In a drone's removable left wing, the bending load must cross from the spar to the socket of the tube that plugs into the body. At 4 g it is 275 N m. Design the link.

Datum: the socket's axis at the outboard face of the root rib. The socket is a carbon sleeve of 38 mm outside diameter, 196 mm long from there. The spar is 3 mm plywood, about 76 mm high between its carbon caps at the rib. Its rear face is 118 mm ahead of the axis at the rib and sweeps back at 26°, so it is 22 mm ahead at the sleeve's end. A locking plate occupies the first 12 mm outboard of the rib, 109 to 198 mm ahead of the axis and 21 to 26 mm below it. All joints are bonded; foam fills the rest. Sixty a year, -40 to +50 °C.

Spar and sleeve converge but never touch, so the moment has to leave the sleeve as a pair of vertical forces: one at the root rib, one near the sleeve's end. About 177 mm apart, they are 275 / 0.177 = 1.55 kN each.

A collar 38 mm long grips the sleeve's last stretch, with a 2.4 mm wall and 0.1 mm for glue. Two upright plates, 2.5 mm thick and 56 mm high, join it to the spar. They see 1,550 / (2 × 2.5 × 56) = 5.5 MPa in shear, low for PA12. Bending governs: the inboard plate carries half the force 38 mm from the web, which gives up to 775 × 38 / (2.5 × 56² / 6) = 23 MPa. PA12 bears about 48 MPa at room temperature and some 35 at +50 °C, so it holds, with a margin of about 1.5 when hot. A 2.5 mm web lies along the spar's rear face between the caps, from the rib to 38 mm past the sleeve, which doubles the plywood where the force enters. A 38 mm foot ties it to the rib.

The sweep makes every angle odd, so I print it in one piece. The collar's mouth is chamfered for the sleeve, and the web is notched round the locking plate.

The part in CadQuery (millimetres):

```python
"""Left root block, in the aircraft's axes: x toward the left wing's tip, y aft, z up. The brief's datum is at (516, 949.9, 14)."""

import math
import cadquery as cq

UP, DOWN = 1, -1  # the upper and the lower skin
BOND = 0.1  # glue line
ROOT_X, ROOT_LE, ROOT_TE = 510, 660, 1420  # the wing joint
LE_SWEEP, TE_SWEEP = 28, 18.8
DIHEDRAL, WASHOUT = 1.8, 40  # degrees; rise of the trailing edge at the tip, mm
TIP_CAMBER = 5  # more camber at the tip, so that the wing trims at its cruising lift with level elevons
TIP_X = 2480
THICK, CAMBER, REFLEX = 0.11, 0.17, 0.72  # thickness and reflexed camber line
TE_HALF = 1.4  # half the trailing edge's thickness
WING_SKIN = 0.45
PLY = 3
THICK_PLY = 6
SLEEVE_D = 38
JOINER_Y = 949.9
JOINER_Z = 14
SLEEVE_END = 712
BLOCK_H, BLOCK_WALL, BLOCK_LAP = 56, 2.5, 38  # the root block: its height, its walls, and its laps on rib and sleeve
LOCK_YS = (773, 820)
TONGUE_Z = -12
TONGUE_T = 5
TONGUE_EDGE = 12
SPAR_CHORD = 0.22
CAP_T = 2


def tan(degrees):
    return math.tan(math.radians(degrees))


def spaced(a, b, count):
    return [a + (b - a) * k / (count - 1) for k in range(count)]


def half_thickness(u):
    """The NACA four-digit thickness at u of the chord, for a section as thick as it is long."""
    u = max(u, 0)
    return 5 * (0.2969 * math.sqrt(u) - 0.126 * u - 0.3516 * u**2 + 0.2843 * u**3 - 0.1036 * u**4)


def aerofoil(y, front, rear, side):
    u = (y - front) / (rear - front)
    return (rear - front) * (THICK * half_thickness(u) + side * CAMBER * u * (1 - u) * (REFLEX - u)) + TE_HALF * u


def leading_edge(x):
    return ROOT_LE + (x - ROOT_X) * tan(LE_SWEEP)


def trailing_edge(x):
    return ROOT_TE + (x - ROOT_X) * tan(TE_SWEEP)


def chord_point(x, u):
    return leading_edge(x) + u * (trailing_edge(x) - leading_edge(x))


def height(x, y, side):
    return aerofoil(y, leading_edge(x), trailing_edge(x), side)


def sunk(x, y, side, depth):
    """The height of the surface that lies depth under this one."""
    h, step = height(x, y, side), 1e-3
    steep = math.hypot(1, (height(x + step, y, side) - h) / step, (height(x, y + step, side) - h) / step)
    return math.sqrt(h * h - 2 * depth * h * steep + depth * depth)


def chord_z(x, y):
    u = (y - leading_edge(x)) / (trailing_edge(x) - leading_edge(x))
    return (x - ROOT_X) * (tan(DIHEDRAL) + u * (WASHOUT + 4 * TIP_CAMBER * (1 - u)) / (TIP_X - ROOT_X))


def block(x0, x1, y0, y1, z0, z1):
    return cq.Workplane("XY").box(x1 - x0, y1 - y0, z1 - z0, centered=False).translate((x0, y0, z0))


SPAR_START, SPAR_TIP = (cq.Vector(x, chord_point(x, SPAR_CHORD), 0) for x in (ROOT_X, TIP_X))
HEADING = (SPAR_TIP - SPAR_START).normalized()
FORWARD = HEADING.cross(cq.Vector(0, 0, 1))
SPAR_DOUBLER = cq.Plane(SPAR_START - FORWARD * (PLY / 2 + BOND + BLOCK_WALL), HEADING, FORWARD)  # of the root block
RIB_FACE = ROOT_X + THICK_PLY + BOND
BETWEEN_CAPS = CAP_T + BOND


def run(x):
    """How far along the web the station x lies."""
    return (x - SPAR_DOUBLER.origin.x) / HEADING.x


def edge(s, side):
    faces = [SPAR_DOUBLER.toWorldCoords((s, 0, z)) for z in (0, BLOCK_WALL)]
    depth = WING_SKIN + BOND + BETWEEN_CAPS
    return side * min(side * chord_z(p.x, p.y) + sunk(p.x, p.y, side, depth) for p in faces)


def behind(x, gap):
    """The y, at station x, that lies so far behind the web's rear face."""
    origin = SPAR_DOUBLER.origin - FORWARD * gap
    return origin.y + (x - origin.x) * HEADING.y / HEADING.x


def make_left_root_block():
    """It doubles the spar between its caps, and ties it to the root rib at one end and to the joiner's sleeve at the other."""
    rib, end = RIB_FACE, SLEEVE_END
    stations = spaced(run(ROOT_X), run(end + BLOCK_LAP), 61)
    top, bottom = ([(s, edge(s, side)) for s in stations] for side in (UP, DOWN))
    root = (
        cq.Workplane(SPAR_DOUBLER)
        .spline(bottom)
        .lineTo(*top[-1])
        .spline(top[-2::-1], includeCurrent=True)
        .close()
        .extrude(BLOCK_WALL)
        .cut(block(rib - 20, rib, 700, 1000, -100, 100))
    )
    for x in (rib, end - BLOCK_LAP, end - BLOCK_WALL):
        front = behind(x, -0.5)
        rear = front + BLOCK_LAP if x == rib else JOINER_Y
        root = root.union(block(x, x + BLOCK_WALL, front, rear, JOINER_Z - BLOCK_H / 2, JOINER_Z + BLOCK_H / 2))

    collar = (end - BLOCK_LAP, JOINER_Y, JOINER_Z)
    sleeve = cq.Workplane("YZ", origin=collar)
    root = root.union(sleeve.circle(SLEEVE_D / 2 + BLOCK_WALL).extrude(BLOCK_LAP))
    root = root.cut(cq.Workplane("YZ", origin=collar).circle(SLEEVE_D / 2 + BOND).extrude(BLOCK_LAP))
    lead_in = cq.Solid.makeCone(SLEEVE_D / 2 + 1, SLEEVE_D / 2, 1, cq.Vector(*collar), cq.Vector(1, 0, 0))
    root = root.cut(cq.Workplane(obj=lead_in))
    return root.cut(tongue_pocket())


def tongue_pocket():
    return block(
        ROOT_X, RIB_FACE + TONGUE_EDGE + 1,
        LOCK_YS[0] - 2 * TONGUE_EDGE, LOCK_YS[1] + 2 * TONGUE_EDGE,
        TONGUE_Z - 0.3, TONGUE_Z + TONGUE_T + 0.3,
    )


result = make_left_root_block()
```
